The driver's hand holds a car's parking brake lever by this part. Distances run along the lever from the end of its steel arm.

- The arm is 11 mm wide. It is 20.5 mm deep at its end and deepens by 0.6° going back. From 125 mm back its lower edge curves down, to about 28°.
- Each side of the arm has a window 8.3 mm long and 5.6 mm high. Its front edge is 9.7 mm behind the end, its middle 11.5 mm below the arm's back.
- A thumb button, 22.5 mm high and 18 mm wide, slides on that same middle line. Its rear rim rests 9 mm ahead of the arm's end and must stop after 6 mm.
- A 14 × 1 mm ring lies on the arm's end and seats a 13 mm spring; both need centring.
- The hand pulls up with 400 N or pushes sideways with 200 N.
- No rattle, no pulling off; a worn one can be replaced.
- 150,000 a year.

I mould it in polypropylene, which is tough and cheap, over a long core drawn from the mouth and a short one from the nose.

The bore has 0.6° of draft, like the arm, but sheet and paint vary. So the arm doesn't bear on the bore's sides or top. Five pointed ribs, two on each side and one above, stand in its way by 0.2 mm a side and 0.4 mm on top, and crush as it enters. Ramps 15 mm long lead onto them.

Two 2 mm thick tongues snap 1.3 mm into the arm's windows. They point to the nose, so a pull on the grip drives them home. A worn grip is slit to remove it.

A 3 mm bulkhead ahead of the arm's end centres ring and spring, and its front face stops the button after 6 mm. The outside is about 30 mm high and 25 to 27 mm wide, flat above and rounded for the fingers, with a swell under the tip.

The part in FreeCAD (millimetres):

```python
"""Grip. x runs along the lever toward the nose, from the lever's pivot; the arm's end is at x = 274.
y runs up, with the arm's back at y = 80; z runs across, from the arm's middle."""

from math import radians, sin, tan
import FreeCAD as App
import Part
from FreeCAD import Vector

X, Y, Z = Vector(1, 0, 0), Vector(0, 1, 0), Vector(0, 0, 1)

PLAY = 0.3  # running fits
DRAFT = 0.6  # of the moulds' cores
SLOPE = tan(radians(DRAFT))


def between(a, b, share):
    return a[0] + (b[0] - a[0]) * share, a[1] + (b[1] - a[1]) * share


PLATE_T = 5
ARM_T = 2.5
DIMPLE_H = 0.4
SIDE_PLAY = 0.2
ARM_GAP = PLATE_T + 2 * DIMPLE_H + SIDE_PLAY
ARM_W = ARM_GAP + 2 * ARM_T
ARM_BACK = 80
ARM_END = 274
ARM_BELLY = 59.5  # lower edge at the handle's end
CATCH_X = 264
CATCH_Y = 68.5
CATCH_W = 5
CATCH_H = 1.3
GRIP_TOP, GRIP_EDGE, GRIP_NOSE_EDGE, GRIP_CROWN = 84, 1.5, 1, 0.4
GRIP_BODY = [(100, 54, 13.5, 11, 8), (162, 54, 13.5, 11.5, 8), (224, 54.5, 12.5, 12.5, 5), (286, 55, 12.5, 12.5, 4)]
GRIP_SWELL = [GRIP_BODY[-1], *[(x, under, *GRIP_BODY[-1][2:]) for x, under in ((293, 52.5), (300, 50.5), (305, 50.5), (311, 53))]]
GRIP_MOUTH = [(107.5, 90), (107.5, 82, 1), (150, 59, 1), (150.5, 57, 1), (168, 50), (168, 40)]
GRIP_NOSE = [(284, 90), (299, 72, 30), (313, 44)]
BORE_TOP, BORE_HALF, BORE_LOW_HALF, BORE_R = 81, 9, 8, 1.5  # at the arm's end
RIBS, RIB_W, RIB_ANGLE, RIB_START, RIB_RAMP = (63, 74), 3, 90, 175, (15, 5)  # two pointed ribs on each side and one on top
CRUSH = 0.4  # the ribs stand so much closer than the arm is wide and high
TONGUE_ROOT, TONGUE_T = (CATCH_X - 36, BORE_HALF + 1), 2  # the tongues point to the nose, so a pull on the grip drives them home
BULKHEAD_T = 3
SWELL_CORE, SWELL_RIB = [(287, 58), (298, 54, 5), (312, 53.8), (312, 58)], 2  # the swell is cored out under the button
BUTTON_AXIS = 68.5
BUTTON_H = 22.5
BUTTON_W = 18
BUTTON_R = 3
BUTTON_PLAY = 0.5
SEAT_D = 14
SEAT_PLAY = 0.4


def outline(corners, origin=Vector(0, 0, 0), u=X, v=Y):
    """A closed wire through corners (x, y) or (x, y, radius), with x along u and y along v."""
    points = [origin + u * c[0] + v * c[1] for c in corners]
    bends = []
    for i, (corner, point) in enumerate(zip(corners, points)):
        radius = corner[2] if len(corner) > 2 else 0
        if not radius:
            bends.append((point, None, point))
            continue
        before = (points[i - 1] - point).normalize()
        after = (points[(i + 1) % len(points)] - point).normalize()
        half = before.getAngle(after) / 2
        start = point + before * (radius / tan(half))
        middle = point + (before + after).normalize() * (radius / sin(half) - radius)
        end = point + after * (radius / tan(half))
        bends.append((start, middle, end))
    edges = []
    for i, (start, middle, end) in enumerate(bends):
        if middle is not None:
            edges.append(Part.Arc(start, middle, end).toShape())
        edges.append(Part.LineSegment(end, bends[(i + 1) % len(bends)][0]).toShape())
    return Part.Wire(edges)


def across(x, corners):
    """An outline across the handle at x; its corners are in the piece's y and z."""
    return outline(corners, Vector(x, 0, 0), Y, Z)


def grip_body():
    """The grip's outside, between its slanted mouth and nose."""
    lofts = []
    for rows in (GRIP_BODY, GRIP_SWELL):
        sections = []
        for x, under, top_half, low_half, radius in rows:
            corners = [(GRIP_TOP + GRIP_CROWN, 0), (GRIP_TOP, top_half, GRIP_EDGE), (under, low_half, radius),
                       (under - GRIP_CROWN, 0), (under, -low_half, radius), (GRIP_TOP, -top_half, GRIP_EDGE)]
            sections.append(across(x, corners))
        lofts.append(Part.makeLoft(sections, True, False, False, 8))
    side = Part.Face(outline(GRIP_MOUTH + GRIP_NOSE[::-1], Vector(0, 0, -20))).extrude(Vector(0, 0, 40))
    body = lofts[0].fuse(lofts[1]).common(side)
    rim = []
    for face in body.Faces:
        u0, u1, v0, v1 = face.ParameterRange
        if face.normalAt((u0 + u1) / 2, (v0 + v1) / 2).x > 0.6:
            # the nose's own creases run straight along z and stay as they are
            rim += [edge for edge in face.Edges if edge.BoundBox.XLength > 0.01]
    return body.makeFillet(GRIP_NOSE_EDGE, rim)


def tongue_prisms(corners):
    """A shape (x, z) on both sides of the arm, as wide as the grip's tongues."""
    wire = outline(corners, Vector(0, CATCH_Y - CATCH_W / 2, 0), X, Z)
    prism = Part.Face(wire).extrude(Vector(0, CATCH_W, 0))
    return prism.fuse(prism.mirror(Vector(0, 0, 0), Z))


def grip_rib():
    """A crush rib whose crest lies along x and faces -y; a ramp leads onto it."""
    x = RIB_START - RIB_RAMP[0]
    root = RIB_W / 2
    half = root - (ARM_END - x) * SLOPE
    plan = outline([(ARM_END, root), (x, half), (x, -half), (ARM_END, -root)], Vector(0, 0, 0), X, Z)
    rib = Part.Face(plan).extrude(Vector(0, BORE_HALF, 0))
    height = 2 * BORE_HALF
    spread = height * tan(radians(RIB_ANGLE / 2))
    point = Part.Face(across(RIB_START, [(0, 0), (height, spread), (height, -spread)]))
    crest = point.extrude(Vector(ARM_END - RIB_START, 0, 0))
    ramp = point.extrude(Vector(-RIB_RAMP[0], RIB_RAMP[1], 0))
    return rib.common(crest.fuse(ramp))


def grip_bore():
    """The room for the arm, which lies on the floor between the ribs."""
    tip, crest = ARM_W / 2 - CATCH_H, (ARM_W - CRUSH) / 2
    sections = []
    for x in (ARM_END, GRIP_BODY[0][0]):
        d = (ARM_END - x) * SLOPE
        half = [(BORE_TOP + d, BORE_HALF + d, BORE_R), (RIBS[0], BORE_HALF + d), (ARM_BELLY - d, BORE_LOW_HALF + d, BORE_R)]
        sections.append(across(x, half + [(y, -z, *r) for y, z, *r in reversed(half)]))
    bore = Part.makeLoft(sections, True)
    rib = grip_rib()
    bore = bore.cut(rib.translated(Vector(0, ARM_BACK - CRUSH, 0)))
    for y in RIBS:
        for side in (1, -1):
            bore = bore.cut(rib.rotated(Vector(0, 0, 0), X, side * 90).translated(Vector(0, y, side * crest)))
    return bore.cut(tongue_prisms([TONGUE_ROOT, (CATCH_X, tip), (ARM_END, tip), (ARM_END, TONGUE_ROOT[1])]))


def grip_pocket():
    """The room for the button, for the spring and its seat, and behind the tongues."""
    sections = []
    for depth in (0, 40):
        grow = BUTTON_PLAY + depth * SLOPE
        h, w, r = BUTTON_H / 2 + grow, BUTTON_W / 2 + grow, BUTTON_R + grow
        corners = [(BUTTON_AXIS - h, -w, r), (BUTTON_AXIS + h, -w, r), (BUTTON_AXIS + h, w, r), (BUTTON_AXIS - h, w, r)]
        sections.append(across(ARM_END + BULKHEAD_T + depth, corners))
    pocket = Part.makeLoft(sections, True)
    seat = Part.makeCylinder((SEAT_D + SEAT_PLAY) / 2, BULKHEAD_T, Vector(ARM_END, BUTTON_AXIS, 0), X)
    tip, end = ARM_W / 2 - CATCH_H, ARM_END + BULKHEAD_T
    x, z = between(TONGUE_ROOT, (CATCH_X, tip), 0.55)
    behind = tongue_prisms([(x, BORE_HALF + PLAY), (x, z + TONGUE_T), (CATCH_X, tip + TONGUE_T), (CATCH_X, tip), (end, tip), (end, BORE_HALF + BUTTON_PLAY)])
    core = Part.Face(outline(SWELL_CORE, Vector(0, 0, SWELL_RIB / 2))).extrude(Vector(0, 0, BORE_HALF - SWELL_RIB / 2))
    return pocket.fuse(seat).fuse(behind).fuse(core).fuse(core.mirror(Vector(0, 0, 0), Z))


result = grip_body().cut(grip_bore()).cut(grip_pocket()).removeSplitter()
Part.show(result)
```
